- A vacuum breaker is bolted to two upright tubes of its truck, with two M10 bolts through each. This part lets those bolts be drawn tight without squashing the tube.
- The tube measures 40 x 80 with 3 mm walls, and the bolt passes through the 80. The bolt's head, 16 across flats, bears on the front; the breaker's 6 mm bracket lies flat on the back.
- Inside one tube, a bundle of wires about 6.5 across has to pass between this part and the side wall. The clear width is 34, with the bolt in the middle.
- Clamping force: about 25 kN a bolt (58 mm² at 430 N/mm²).
- The joint must not loosen under the breaker's switching shocks.
- 1,200 a year, used indoors.

Two 3 mm walls, 74 apart, would bow inward long before an M10 bolt reached 25 kN, and the joint would then work loose. A sleeve through the tube takes the clamping force directly from bolt head to bracket.

- **Length:** 80, flush with both faces, so the bracket lies on tube and sleeve alike.
- **Bore:** 11, normal clearance for M10.
- **Outside:** 20. The section is 219 mm², so 25,000 / 219 = 114 N/mm², about half of S235's yield. The bolt's head lands wholly on the sleeve. At each side 7 remains in the tube, just enough for the wires.

The wall of 4.5 is available as thick-walled tube, so the part is only sawn square and tumbled to remove burrs. S235 welds readily to the upright; the sleeve is welded into holes in both walls, and the welds are ground flush, or head and bracket would ride on the beads. It is coated with the truck, but the seats of bolt head and bracket are masked: paint there would creep under the clamping force, and the joint would slacken.

CAD program (FreeCAD, mm):

```python
"""Crush sleeve."""

import FreeCAD as App
import Part
from FreeCAD import Vector

CLEAR = {3: 3.4, 4: 4.5, 5: 5.5, 6: 6.6, 8: 9, 10: 11, 12: 13.5, 16: 17.5}
TUBE_H = 80
CRUSH_D = 20  # sleeves through the uprights for the breaker's bolts

outside = CRUSH_D
bore = CLEAR[10]
high = TUBE_H

sleeve = Part.makeCylinder(outside / 2, high)
result = sleeve.cut(Part.makeCylinder(bore / 2, high))
Part.show(result)
```
